The open end of a vacuum chamber has no wall to hold its sides apart. A closed frame round the outside does this; the part wanted is its horizontal member, one above and one below.

- The chamber is 285 wide and 305 high outside, with R22.5 corners and 2.5 mm walls of 304 stainless steel.
- At the corners the member meets upright ones that stand equally far off the chamber.
- Depths from the cabinet's front face: insulating felt reaches 11 mm, stiffeners running to the rear butt against the frame at 31, and a heater begins at 36.7.
- Further insulation rests on the frame, 20 mm off the wall.
- Atmosphere presses the wall inward. Half of its load comes to this end: 0.1 x 280 x 140 = 3.9 kN, or 14 N/mm.
- Up to 200 °C; it must expand with the chamber.
- 2,000 a year.

Depth is what stiffens the mouth, and the insulation allows 20 mm. I use stock 20 x 20 x 3 angle standing on the toe of one leg. The other leg then lies 17 to 20 mm off the wall, where it works hardest, and the chamber wall serves as the opposite flange. It points forward and fills the space from 11 to 31 mm, so the heater behind stays free.

The ends are sawn at 45°, 285 mm long at the wall and 325 outside. Mitred and welded to the uprights, the four make a stiff frame. Its greatest moment is about 14 x 285² / 12 = 95 N·m, at the corners; with loose ends it would be 14 x 285² / 8 = 142 N·m in the middle. The corner welds therefore matter, and a vacuum test has to prove them.

The steel is 304 like the chamber, so both grow alike when heated. Stitch welds along the flat 240 mm join it to the wall.

The model, in FreeCAD:

```python
"""Mouth beam, along y. The chamber's wall is at z = 0; x runs forward from the frame's rear face, 31 mm behind the cabinet's front."""

import FreeCAD as App
import Part
from FreeCAD import Vector

CHAMBER_W = 280
WALL = 2.5
LINER_W = CHAMBER_W + 2 * WALL
ANGLE = 20
ANGLE_T = 3


def angle_bar(length):
    """Angle along y that stands on the toe of one leg."""
    leg = Part.makeBox(ANGLE_T, length, ANGLE, Vector(0, -length / 2, 0))
    top = Part.makeBox(ANGLE, length, ANGLE_T, Vector(0, -length / 2, ANGLE - ANGLE_T))
    return leg.fuse(top).removeSplitter()


inside = LINER_W

profile = Part.makePolygon([
    Vector(0, -inside / 2, 0),
    Vector(0, inside / 2, 0),
    Vector(0, inside / 2 + ANGLE, ANGLE),
    Vector(0, -inside / 2 - ANGLE, ANGLE),
    Vector(0, -inside / 2, 0),
])
mitre = Part.Face(profile).extrude(Vector(ANGLE, 0, 0))
angle = angle_bar(inside + 2 * ANGLE).common(mitre).removeSplitter()

result = angle
Part.show(result)
```
